A driverless truck that turns on the spot needs 400 treads a year for its driven wheels. The tread sits on a steel hub, 66 mm in diameter and 70 mm wide, between housings 74 mm apart. The axle runs 40 mm above the floor. Each wheel carries up to 4.5 kN at 1.2 m/s on worn indoor concrete, and passes 51 N m at peak. It should leave no marks, and resist being scrubbed sideways as the truck pivots.

Axle height and hub leave 7 mm of tread. Thermoplastic polyurethane carries load in so thin a layer, grips concrete and resists abrasion.

The tread is moulded directly on the blasted and primed hub. A pushed-on ring could creep. Here 51 N m at the tread's 40 mm radius is 1.3 kN, and so thin a layer passes it to the hub mostly just above the contact patch. Under 4.5 kN that patch is some 12 mm by 70 mm, or 840 mm², so the bond there bears about 1.5 MPa; a sound bond on primed steel holds several times that.

It uses the hub's full 70 mm and keeps 2 mm from each housing. The surface is an arc, 0.6 mm lower in radius at the edges than in the middle. The middle then presses hardest, and the edges, which slide furthest when the truck pivots, press less. Both edges are rounded to 2 mm so that they do not tear on floor joints. The mould parts at the middle of the tread, the largest diameter, so both halves draw freely.

The model, in CadQuery:

```python
"""Tyre."""

import cadquery as cq

WHEEL_D = 80
WHEEL_W = 70
WHEEL_CROWN = 0.6
HUB_D = 66


def crowned(bore, d, width, crown):
    """Half section of a wheel whose tread is an arc."""
    edge = d / 2 - crown
    return (
        cq.Sketch()
        .segment((edge, width / 2), (bore / 2, width / 2))
        .segment((bore / 2, -width / 2))
        .segment((edge, -width / 2))
        .arc((edge, -width / 2), (d / 2, 0), (edge, width / 2))
        .assemble()
        .vertices(">X")
        .fillet(2)
        .reset()
    )


result = (
    cq.Workplane("XZ")
    .placeSketch(crowned(HUB_D, WHEEL_D, WHEEL_W, WHEEL_CROWN))
    .revolve(360, (0, 0, 0), (0, 1, 0))
)
```
